Seven of these pins stand in the encoder socket of a servo motor, each carrying at most 0.1 A between a cable plug and a soldered wire. The plug's receptacle takes a round pin of 0.8 mm and needs at least 2 mm of it above a plastic floor 2.2 mm thick, inside a shroud 4.1 mm high; below that floor lies another 1 mm deck, which the wire end has to pass, and the next pin in the row is 1.8 mm away. Plugging must not push the pin through or draw it out, and its contact must stay reliable at signal level for years; 350,000 are needed annually.

A round pin with one thicker place is a heading job: brass wire of 0.8 mm is cut and upset, with hardly any waste at 350,000 a year. Gold plating keeps the small signals free of oxide trouble.

The thicker place is a collar, 1.3 mm across and 0.4 high. It lies in the middle of the plastic floor, with 0.9 mm above and below, and takes the force both ways. Neighbouring collars keep 0.5 mm of plastic between them.

From the collar's underside the pin rises 3.7 mm. Of this, 1.3 mm is in the floor and 2.4 stands free for the plug, well below the shroud's rim. The tail is 2.7 mm long: 0.9 in the floor, 1 through the deck and 0.8 beyond it for the wire. Both ends are chamfered by 0.13 mm, to lead into the plug above and the wire's joint below.

The part in CadQuery (millimetres):

```python
"""Signal contact."""

import cadquery as cq

signal_pin = (0.8, 1.3, 0.4, 3.7, 2.7)  # wire, collar, its height, nose, tail


def contact_profile(d, collar, collar_h, nose, tail):
    """(r, z) of a pin that stands on its collar at z = 0."""
    r, c = d / 2, d / 6
    return [(0, -tail), (r - c, -tail), (r, c - tail), (r, 0), (collar / 2, 0), (collar / 2, collar_h), (r, collar_h), (r, nose - c), (r - c, nose), (0, nose)]


pin = (
    cq.Workplane("XZ")
    .polyline(contact_profile(*signal_pin))
    .close()
    .revolve(360, (0, 0, 0), (0, 1, 0))
)

result = pin
```
